A flux hopper of thin sheet hangs on a welding tractor by one lug on its back wall. The wall alone is too soft there, and this part must spread the lug's load.

- Back wall: steel sheet, 1.2 mm thick and 202 mm wide, flat for 183 mm between a fold at its lower edge and one at its upper edge. The folds are stiff.
- Lug: welded on outside, between 1 and 45 mm to the left of the wall's centre line as seen from the front, and from 61 to 111 mm above the lower fold.
- Load: 11 N m from the full hopper, which tips the lug up and down against the wall.
- The outside round the lug must stay free for a clamp lever. Inside, flux must run past.
- Welded in, then painted with the hopper. 300 a year.

The moment has to reach the two folds, so the part is a plate that runs almost from one to the other, inside the wall and behind the lug. It is 171 mm high and ends 6 mm short of each fold, clear of the bends. At 60 mm wide it covers the lug's foot on both sides.

The lug sits near mid-height, so about 5.8 N m bends the sheet on one side of it. In a 60 mm strip of the 1.2 mm wall that would be 400 MPa, beyond the sheet's yield. In 3 mm plate of the same width it is 65 MPa.

Mild steel welds easily to the wall. The plate is flat and simply cut by laser, with 5 mm corner radii. Standing only 3 mm into the hopper, upright against the wall, it doesn't hold up the flux.

The model, in CadQuery:

```python
"""Hopper stiffener. Inside the back wall, behind the lug; it takes the lug's moment to the wall's two folds.

The wall's centre line is at x = 0, its inner face at y = 25 and its lower fold at z = 108; the hopper's front is toward -y."""

import cadquery as cq

HOPPER_H = 183
TAPER_H = 108
HOPPER_BACK = 25
STIFFENER_T = 3

result = (
    cq.Workplane("XY")
    .box(60, STIFFENER_T, HOPPER_H - 12, centered=False)
    .edges("|Y")
    .fillet(5)
    .translate((-57, HOPPER_BACK - STIFFENER_T, TAPER_H + 6))
)
```
